- 3,000 a year, one per servo: closes the underside over the circuit board, keeps splashes out and takes heat from the board.
- Datum: centre of the joint face; depths measured down from it, in mm. Case outline 40.2 x 20.6.
- Housing spigot: round-ended, R9.17 about x ±9.8, 2 deep, with a 0.6 seal cord round its root.
- Motor, 17 across at x -9.65, ends at depth 4.7.
- Board: round-ended, R8.4 about x ±8.8, depth 5.0 to 5.8. Its screw heads reach 7.1.
- Hot transistors end at depth 6.6; a 1 mm silicone pad below them must be squeezed to 0.6.
- Four M2 x 10 cap screws from below at (±17.8, ±8), into threads 5 deep that start at the joint.
- Nothing may lie deeper than 11.6.

The squeezed pad sets the floor at depth 7.2, which also clears the board's screw heads by 0.1 mm. A 0.8 mm floor makes the cover 8 mm high. Aluminium 6061-T6 spreads the transistors' heat, and milling from flat bar needs no die at this volume.

The cavity is stepped. It is R9.2 for the spigot and motor, then narrows to R8.6 round the board. The 2 mm screw-head recesses rise beside that lower part, and a cavity of R9.2 down to the floor would break into them.

Each screw passes 6 mm of cover and takes 4 mm of thread. A rebate 0.75 mm wide and 0.47 mm deep squeezes the seal cord by 22 %. The outer wall beside it is only 0.35 mm thick along the sides, so the cover needs care when it is off.

The part in CadQuery (millimetres):

```python
"""Bottom cover. The origin is the centre of the underside, z points up, and the joint face lies at z = 8."""

import cadquery as cq

CASE_L, CASE_W, CASE_R = 40.2, 20.6, 1.5
BOTTOM_H = 8
SCREW_X, SCREW_Y = 17.8, 8
RECESS_R, RECESS_H = 2.8, 2
RECESS_CHAMFER, RECESS_CHAMFER_STOP = 0.25, 1.4
BOTTOM_CHAMFER = 0.7
SEAM_CHAMFER = 0.1
SCREW_CLEAR = 2.2
ROOM_X, ROOM_R = 9.8, 9.2
GLAND_W = 0.75
GLAND_H = 0.47
FLOOR_T, WELL_X, WELL_R, WELL_TOP = 0.8, 8.8, 8.6, 2.6
CORNERS = [(i * SCREW_X, j * SCREW_Y) for i, j in ((-1, -1), (1, -1), (1, 1), (-1, 1))]


def level(z):
    return cq.Workplane("XY", origin=(0, 0, z))


def case_block(z, height):
    """A slice of the case with its rounded corners, from z upwards."""
    return level(z).rect(CASE_L, CASE_W).extrude(height).edges("|Z").fillet(CASE_R)


def corner_recesses():
    """Room for the four screw heads, open to the side and the end."""
    return (
        level(0)
        .pushPoints([(x + RECESS_R * x / SCREW_X, y + RECESS_R * y / SCREW_Y) for x, y in CORNERS])
        .rect(4 * RECESS_R, 4 * RECESS_R)
        .extrude(RECESS_H)
        .edges("|Z")
        .fillet(RECESS_R)
    )


def recess_chamfers(z):
    """What the chamfer takes off the outer edge of the recess floors at z."""
    rim = case_block(z, 1).faces("<Z").edges().chamfer(RECESS_CHAMFER)
    reach = 2 * (RECESS_R - RECESS_CHAMFER_STOP)
    return (
        level(z)
        .pushPoints([(x + reach / 2 * x / SCREW_X, y + reach / 2 * y / SCREW_Y) for x, y in CORNERS])
        .rect(2 * reach, 2 * reach)
        .extrude(2 * RECESS_CHAMFER)
        .cut(rim)
    )


cover = (
    case_block(0, BOTTOM_H)
    .faces(">Z").edges().chamfer(SEAM_CHAMFER)
    .cut(corner_recesses())
    .faces("<Z").edges().chamfer(BOTTOM_CHAMFER)
    .cut(recess_chamfers(RECESS_H))
    .cut(level(0).pushPoints(CORNERS).circle(SCREW_CLEAR / 2).extrude(BOTTOM_H))
)

# well for the board, room for motor and spigot, and rebate for the seal
for radius, half, z in ((WELL_R, WELL_X, FLOOR_T), (ROOM_R, ROOM_X, WELL_TOP), (ROOM_R + GLAND_W, ROOM_X, BOTTOM_H - GLAND_H)):
    cover = cover.cut(level(z).slot2D(2 * half + 2 * radius, 2 * radius).extrude(BOTTOM_H))

result = cover
```
